This gear is the last in the train that spins a robot vacuum's brush roller, and the roller plugs into it. Heights are from the gearcase's roller-side face towards its cover.

- Driven by an acetal idler: 36 teeth, module 0.6, 20 degrees, profile shift -0.3, teeth from 7.8 to 12.3 mm, axis 19.2 mm away.
- Gearcase bore: 11.2 mm, straight from -2 to 0.8 and widening up to the floor at 2 mm.
- Cover: inner face at 12.7 mm, with a 4.2 mm hole through to 14.5.
- The roller's square drive is 6 mm wide at -2.4 and 5.9 at its tip, at 4 mm. Users pull it out for cleaning.
- Another gear comes within 13.5 mm of the axis between 2.4 and 7.1 mm.
- About 1,000 rpm; 0.058 N m in use, 0.14 N m when the roller jams.

We need 60,000 a year.

The centre distance fixes the tooth count: 2 x 19.2 / 0.6 - 36 = 28. A shift of +0.3 balances the idler's -0.3. A jam puts 0.14 / 0.0084 = 17 N on a tooth. Over a 4.5 mm face, with a form factor of 0.4, that is about 15 MPa, which PA6 carries. Nylon also runs better on the acetal idler than acetal would.

The gear is its own shaft. An 11 mm journal turns in the gearcase and a 4 mm stub in the cover, so there is no pin or bearing to buy. Shoulders leave 0.4 mm of end play each way.

The socket is 6.3 mm square at its mouth and narrows by its draft. That is loose enough for a user to find the roller's drive.

It is injection moulded, with the teeth in one half and the socket in the other. The toothed side is cored out to a 2 mm web, which keeps the rim even and the teeth round.

The model, in build123d:

```python
"""Roller gear."""

import math
from build123d import *

DRAFT = 0.5
WALL = 2.0
WHEEL_STAGES = [(0.5, 12, 44), (0.6, 12, 48), (0.8, 12, 42)]  # module, pinion, wheel
SHIFT, BACKLASH = 0.3, 0.12  # in modules
LOW_GEARS = (2.4, 7.1)
HIGH_GEARS = (7.8, 12.3)
COVER_H = 14.5
DRIVE_TEETH = 28
ROLLER_SQUARE = 6
SIDE = Plane.XZ
CUT = Mode.SUBTRACT


def polar(r, angle, at=(0, 0)):
    return at[0] + r * math.cos(math.radians(angle)), at[1] + r * math.sin(math.radians(angle))


def shape(*corners):
    """A polygon; a corner (x, y, radius) is rounded."""
    points = [c[:2] for c in corners]
    if sum(a[0] * b[1] - a[1] * b[0] for a, b in zip(points, points[1:] + points[:1])) < 0:
        points.reverse()
    with BuildSketch() as s:
        Polygon(*points, align=None)
        for x, y, r in (c for c in corners if len(c) == 3 and c[2]):
            fillet(s.vertices().sort_by_distance((x, y, 0))[0], r)
    return s.sketch


def rect(x0, x1, y0, y1, r=0):
    return shape((x0, y0, r), (x1, y0, r), (x1, y1, r), (x0, y1, r))


def tile(size, at=(0, 0), r=0, grow=0):
    (w, h), (x, y) = size, at
    return rect(x - w / 2 - grow, x + w / 2 + grow, y - h / 2 - grow, y + h / 2 + grow, r and r + grow)


def prism(outline, z0, z1, draft=DRAFT, on=Plane.XY):
    """The outline, or a list of them, drawn from z0 to z1; it narrows on the way by the draft."""
    base, solids = on.offset(z0), []
    for face in (f for o in (outline if isinstance(outline, list) else [outline]) for f in o.faces()):
        solid = Solid.extrude(base * face, on.z_dir * (z1 - z0))
        if draft:
            walls = [f for f in solid.faces() if abs(f.normal_at().dot(on.z_dir)) < 0.01]
            solid = solid.draft(walls, Plane(base.origin, z_dir=on.z_dir * (z1 - z0)), draft)
        solids.append(solid)
    return solids[0] if len(solids) == 1 else solids


def pad(outline, z0, z1, draft=DRAFT, on=Plane.XY):
    add(prism(outline, z0, z1, draft, on))


def pocket(outline, z0, z1, draft=DRAFT, on=Plane.XY):
    add(prism(outline, z0, z1, draft, on), mode=CUT)


def spun(profile, at=(0, 0), on=Plane.XY, start=0, arc=360):
    """A profile of (radius, height) corners revolved about the plane's normal."""
    return on * (Pos(*at) * Rot(0, 0, start) * Solid.revolve(SIDE * shape(*profile).face(), arc, Axis.Z))


def turn(profile, places=((0, 0),), on=Plane.XY, start=0, arc=360, mode=Mode.ADD):
    add([spun(profile, at, on, start, arc) for at in places], mode=mode)


def teeth(module, count, shift):
    """An involute spur gear's outline, 20 degrees, with a tooth on +x."""
    pressure, pitch = math.radians(20), module * count / 2
    base, tip, root = pitch * math.cos(pressure), pitch + module * (1 + shift), pitch - module * (1.25 - shift)
    involute = lambda a: math.tan(a) - a
    half = lambda r: math.degrees((math.pi / 2 + 2 * shift * math.tan(pressure) - BACKLASH) / count + involute(pressure) - involute(math.acos(min(base / r, 1))))
    flank = (root, (max(base, root) + tip) / 2, tip)
    edges = []
    for k in range(count):
        a, b = 360 * k / count, 360 * (k + 1) / count
        edges += [Edge.make_three_point_arc(*[polar(r, a - half(r)) for r in flank]), Edge.make_line(polar(tip, a - half(tip)), polar(tip, a + half(tip))),
                  Edge.make_three_point_arc(*[polar(r, a + half(r)) for r in flank[::-1]]), Edge.make_line(polar(root, a + half(root)), polar(root, b - half(root)))]
    return Face(Wire(edges))


def dished(root_r, hub_r, face, web):
    """Cores a wheel out between hub and rim, down to its web."""
    turn([(hub_r, face), (root_r - 1.4, face), (root_r - 1.5, web), (hub_r + 0.1, web)], mode=CUT)


def root_r(module, count):
    return module * (count / 2 - 1.25 - SHIFT)


ROLLER_M = WHEEL_STAGES[1][0]

with BuildPart() as gear:
    pad(teeth(ROLLER_M, DRIVE_TEETH, SHIFT), *HIGH_GEARS, 0)
    turn([(0, -WALL), (5.2, -WALL), (5.5, 0.3 - WALL), (5.55, LOW_GEARS[0]), (6.2, LOW_GEARS[0]), (6.25, HIGH_GEARS[0]), (2, HIGH_GEARS[0]), (2, COVER_H - 0.3), (1.7, COVER_H), (0, COVER_H)])
    dished(root_r(ROLLER_M, DRIVE_TEETH), 2, HIGH_GEARS[1], HIGH_GEARS[0] + 2)
    pocket(tile((ROLLER_SQUARE + 0.3,) * 2), -WALL, HIGH_GEARS[0])

result = gear.part
```
